For a hand-worked air valve at 0.5 bar, we need the fixed half, against which a lever with a rubber seal turns.

Datum: the lever's pivot, an M3 screw, on the sealing face, y upwards. Three ports lie 7 mm from the pivot, one straight down and one 52° to each side. Clear hoses, 3.2 mm inside and 4.8 mm outside, are pushed on from behind.

The lever is 2 mm thick and runs 0.2 mm off the face. Its round lower rim has a radius of 12.3 mm and spans 57° each side of straight down. Straight shoulders run from (±10.3, −6.7) up to (±2.9, 5.5). It must stop at 26° each way. The seal pushes it off the face with about 25 N, and the screw alone would let the rim lift.

The body stands on a board at y = −22, against a wooden rail that covers the lowest 10 mm of its back. The next valve is 33 mm away. No slides in the mould. 9,000 a year.

Ports, stops, hose nipples and rim guides can all be one ABS moulding. The plate is 28 × 28 × 2 mm, and its lower edge stands on the board. Neighbouring ports are 2 × 7 × sin 26° = 6.1 mm apart, so the 4.8 mm hoses fit side by side, even where the nipples swell them to about 5.4 mm. The nipples are 4 mm in diameter, to stretch the 3.2 mm hose, and 7 mm long. The lowest one stays 3 mm above the rail.

Three hooks, 42° apart, reach over the lever's rim and hold it down against the seal. Their undersides would need slides, so the plate has a window under each hook, through which the core reaches. The windows and nipples have 1° of draft.

Two 3.4 mm pegs at (±10, 2) meet the lever's shoulders at 26°. Two countersunk holes, 4.5 mm above the board, take screws into the rail; they lie outside the rim's path.

CAD program (FreeCAD, mm):

```python
"""Valve body."""

import math

import FreeCAD as App
import Part
from FreeCAD import Vector

SCREW_CLEAR = 3.2
PLAY = 0.2
VALVE_W, VALVE_H, VALVE_T, VALVE_PIVOT_Z = 28, 28, 2, 22
VALVE_SCREW_X = 9
VALVE_SCREW_Z = 4.5
VALVE_SCREW_HOLE = 3.3
SINK_D = 6.1
THROW, PORT_R, PORT_D = 26, 7, 1.7
NIPPLE_D, NIPPLE_L = 4, 7
PEG_AT, PEG_D, PEG_H = (10, 2), 3.4, 2.5
HOOK_D, HOOK_H, HOOK_STEP = 5, 3.8, 42
LEVER_T = 2
LEVER_R = 12.3
LEVER_Z = 0.2
DRAFT, ROOT_R = 1, 0.3

ORIGIN, UP, DOWN = Vector(0, 0, 0), Vector(0, 0, 1), Vector(0, 0, -1)


def polar(r, angle):
    return r * math.cos(math.radians(angle)), r * math.sin(math.radians(angle))


VALVE_SCREWS = [(side * VALVE_SCREW_X, VALVE_SCREW_Z - VALVE_PIVOT_Z) for side in (-1, 1)]
PORTS = [polar(PORT_R, -90 + k * 2 * THROW) for k in (-1, 0, 1)]
HOOK_ANGLES = [-90 + k * HOOK_STEP for k in (-1, 0, 1)]


def hook_undercut():
    """The room for the lever's rim under each hook; the mould reaches it through a window in the plate."""
    height = VALVE_T + LEVER_Z + LEVER_T
    inset = height * math.tan(math.radians(DRAFT))
    window_r = HOOK_D / 2 + ROOT_R + 0.1
    rim_r = LEVER_R + PLAY + 0.1
    rim = Part.makeCone(rim_r, rim_r - inset, height, Vector(0, 0, -VALVE_T))
    # the seam faces outwards, where the rim trims it off
    window = Part.makeCone(window_r, window_r - inset, height, Vector(LEVER_R, 0, -VALVE_T))
    return [window.rotated(ORIGIN, UP, angle).common(rim) for angle in HOOK_ANGLES]


body = Part.makeBox(VALVE_W, VALVE_H, VALVE_T, Vector(-VALVE_W / 2, -VALVE_PIVOT_Z, -VALVE_T))
pegs = [Part.makeCylinder(PEG_D / 2, PEG_H, Vector(side * PEG_AT[0], PEG_AT[1], 0)) for side in (1, -1)]
# the seam of each hook faces the pivot, so that its outside stays in one piece
hook = Part.makeCylinder(HOOK_D / 2, HOOK_H, Vector(-LEVER_R, 0, 0))
hooks = [hook.rotated(ORIGIN, UP, angle + 180) for angle in HOOK_ANGLES]
body = body.multiFuse(pegs + hooks).removeSplitter()
body = body.makeFillet(0.6, [e for e in body.Edges if abs(e.CenterOfMass.z - HOOK_H) < 1e-4])
roots = [e for e in body.Edges if len(e.Vertexes) == 1 and abs(e.CenterOfMass.z) < 1e-4]
body = body.makeFillet(ROOT_R, roots)
body = body.cut(hook_undercut())

tip_r = NIPPLE_D / 2 - NIPPLE_L * math.tan(math.radians(DRAFT))
nipples = [Part.makeCone(NIPPLE_D / 2, tip_r, NIPPLE_L, Vector(x, y, -VALVE_T), DOWN) for x, y in PORTS]
body = body.multiFuse(nipples).removeSplitter()
roots = [e for e in body.Edges if len(e.Vertexes) == 1 and abs(e.CenterOfMass.z + VALVE_T) < 1e-4]
body = body.makeFillet(ROOT_R, roots)
tips = [e for e in body.Edges if abs(e.CenterOfMass.z + VALVE_T + NIPPLE_L) < 1e-4]
body = body.makeChamfer(0.3, tips)

holes = [
    Part.makeCone(PORT_D / 2 + 0.1, PORT_D / 2, VALVE_T + NIPPLE_L, Vector(x, y, -VALVE_T - NIPPLE_L))
    for x, y in PORTS
]
holes.append(Part.makeCylinder(SCREW_CLEAR / 2, VALVE_T + 2, Vector(0, 0, -VALVE_T - 1)))
sink_depth = (SINK_D - VALVE_SCREW_HOLE) / 2
for x, y in VALVE_SCREWS:
    shank = Part.makeCylinder(VALVE_SCREW_HOLE / 2, VALVE_T + 1 - sink_depth, Vector(x, y, -VALVE_T - 1))
    sink = Part.makeCone(VALVE_SCREW_HOLE / 2, SINK_D / 2, sink_depth, Vector(x, y, -sink_depth))
    holes.append(shank.fuse(sink))

result = body.cut(holes)
Part.show(result)
```
